A camera's speed dial turns a 3.5 mm brass cam plate that lies on a 2 mm steel disc, and this pin, fixed in the plate at 15 mm radius, locks the two together at the chosen speed. It drops into one of eight 1.6 mm holes in the disc, of which the closest three stand only 4.5° and 5.5° apart and run into each other; lifting the dial by 2 mm must free it. Cocking puts up to 0.4 N m through the pin, the plate's rim lies 1.6 mm outside the pin's centre, and one pin per camera makes 200 a year.

At 15 mm radius, 0.4 N m is a side load of 27 N on a very small tip. I turn the pin from 42CrMo4 steel, grind its shank and blacken it.

The tip is 1.5 mm in diameter, which leaves 0.05 mm a side in the hole. Where the closest holes merge, 1.18 mm apart, the throat between the cusps is only 1.08 mm wide, so the tip can't slip across. It is 1.5 mm long and clears the disc by 0.5 mm when the dial is lifted. Bending gives 27 × 0.75 / 0.33 = 61 MPa, which is low for this steel. A small chamfer leads it in.

The shank is 2.02 mm for a press fit in a 2 mm hole, and leaves 0.6 mm of brass to the rim. It is as long as the plate is thick, so it ends flush.

The part in FreeCAD (millimetres):

```python
"""Dial pin."""

import FreeCAD as App
import Part
from FreeCAD import Vector

SNUG = 0.02  # press fit of a pin under 3 mm
CAM_T = 3.5


def turned(*points):
    """Revolves a profile of (diameter, z) about z."""
    profile = [Vector(d / 2, 0, z) for d, z in points]
    face = Part.Face(Part.makePolygon(profile + profile[:1]))
    return face.revolve(Vector(0, 0, 0), Vector(0, 0, 1), 360)


result = turned((0, -1.5), (1.2, -1.5), (1.5, -1.35), (1.5, 0), (2 + SNUG, 0), (2 + SNUG, CAM_T), (0, CAM_T))
Part.show(result)
```
